Two 30 mm square steel posts, 410 mm apart between centres, carry one end of a robot's load. Their tops need tying together so that they don't sway sideways. At the front the battery lifts out between them, so the tie must come off with hand tools and go back in the same place.

Each post has two M5 threads in its outer face, side by side at 9 mm either side of the post's centre, 334 mm above the ground. A plastic deck lies above with its underside at 348 mm. When the robot swerves with a full load, each pair of posts is pushed sideways with 150 N at the top, 355 mm above the ground; the front posts are held at 159 mm, the rear ones by gussets between 196 and 250 mm. Dry rooms. Two per robot, 400 a year.

A flat bar across the posts' outer faces does this, provided it holds their angle as well as their distance. The two screws at each end, 18 mm apart, make that possible.

If the posts and tie act as a portal, each front post brings 75 N x (87.5 + 21) mm = 8.1 N m into the bar's end; the rear ones, held higher, bring less. The screws take it as a couple of about 450 N. With a section of 24 x 5 mm the bar sees 8,100 / 480 = 17 MPa, so plain S235 is ample.

The bar is 446 mm long, 3 mm past each post, and its upper edge stays 2 mm below the deck. It is laser-cut with R3 corners and powder coated all over. The 5.5 mm holes allow for welding error in the posts.

The part in build123d (millimetres):

```python
"""Cross tie, drawn flat: x along the bar, y up as fitted, z outward from the posts' faces.
The origin is at the bar's middle, 334 mm above the ground."""

from build123d import *

FIX_X = 205
POST = 30
TIE_H = 24
TIE_T = 5
TIE_PITCH = 18
CLEAR = {3: 3.4, 4: 4.5, 5: 5.5, 6: 6.6, 8: 9, 10: 11}  # ISO 273, medium
TIE_SCREWS = (-TIE_PITCH / 2, TIE_PITCH / 2)

with BuildPart() as tie:
    with BuildSketch():
        RectangleRounded(2 * FIX_X + POST + 6, TIE_H, 3)
        with Locations([(s * FIX_X + x, 0) for s in (-1, 1) for x in TIE_SCREWS]):
            Circle(CLEAR[5] / 2, mode=Mode.SUBTRACT)
    extrude(amount=TIE_T)

result = tie.part
```
